Four of these screws hold a motor together, 24,000 a year, by pulling an aluminium rear shield and housing against an iron front shield. From the seat under the head, on a copper washer 8 mm across in an 8.5 mm spot face, it is 132.8 mm to the iron's joint face, where a blind M4 thread offers 8.9 mm of full depth; on the way the holes are 4.5 and then 5 mm wide. Each is tightened to 2.2 Nm, and the aluminium then warms by up to 80 K along with the screw.

Tightening gives about 2.2 / (0.2 x 0.004) = 2.75 kN. The aluminium then grows 132 x 11.5e-6 x 80 = 0.12 mm more than the steel, which adds some 1.9 kN. Together that is 4.6 kN, or about 530 MPa in the M4 thread. Class 8.8 yields at 640 and would leave little, so I choose 23MnB4 hardened to class 10.9.

M4 screws of this length aren't stocked. I cold head them from wire and roll the thread, which wastes no steel. The shank keeps the wire's 3.55 mm and the thread rises from it to 4 mm. The thin shank also stretches more, which softens the effect of the heat.

At 140 mm the screw enters the iron by 7.2 mm, short of the last full thread. The thread is 16 mm long. The head is 7 mm across and 4 high, with a 3 mm hexagon socket, and fits the spot face. If it met the shank in a sharp corner, a hardened screw under 4.6 kN would crack there first, so I give that corner a radius of 0.2 mm; at 3.55 + 2 x 0.2 = 3.95 mm across, it still clears the washer's 4.2 mm bore.

CAD program (OpenSCAD, mm):

```openscad
// Tie screw. Longer than stock screws: the shank has the wire's size, and the thread is rolled up from it.

$fn = 96;
eps = 0.01;

M4 = 4;
TIE_L = 140;
TIE_SHANK = 3.55;
TIE_THREAD_L = 16;
CAP_HEAD = [7, 4];  // diameter, height; head as ISO 4762
CAP_SOCKET = [3, 2.2];  // across flats, depth
HEAD_FILLET = 0.2;  // between head and shank, against cracks; it clears the washer's bore of 4.2

tip = 0.12 * M4;
end = TIE_THREAD_L - TIE_L;

// The half section (radius, z) of the stem, from the tip up to the head.
function stem() = [
    [0, -TIE_L],
    [M4 / 2 - tip, -TIE_L],
    [M4 / 2, tip - TIE_L],
    [M4 / 2, end],
    [TIE_SHANK / 2, end],
    for (a = [180:-7.5:90])
        [TIE_SHANK / 2 + HEAD_FILLET * (1 + cos(a)), HEAD_FILLET * (sin(a) - 1)]
];

function cap_head() =
    let (diameter = CAP_HEAD[0], height = CAP_HEAD[1])
    [
        [diameter / 2, 0],
        [diameter / 2, height - 0.4],
        [diameter / 2 - 0.4, height],
        [0, height]
    ];

module socket_screw(stem) {
    difference() {
        rotate_extrude()
            polygon(concat(stem, cap_head()));
        translate([0, 0, CAP_HEAD[1] - CAP_SOCKET[1]])
            cylinder(r = CAP_SOCKET[0] / 2 / cos(30), h = CAP_SOCKET[1] + eps, $fn = 6);
    }
}

socket_screw(stem());
```
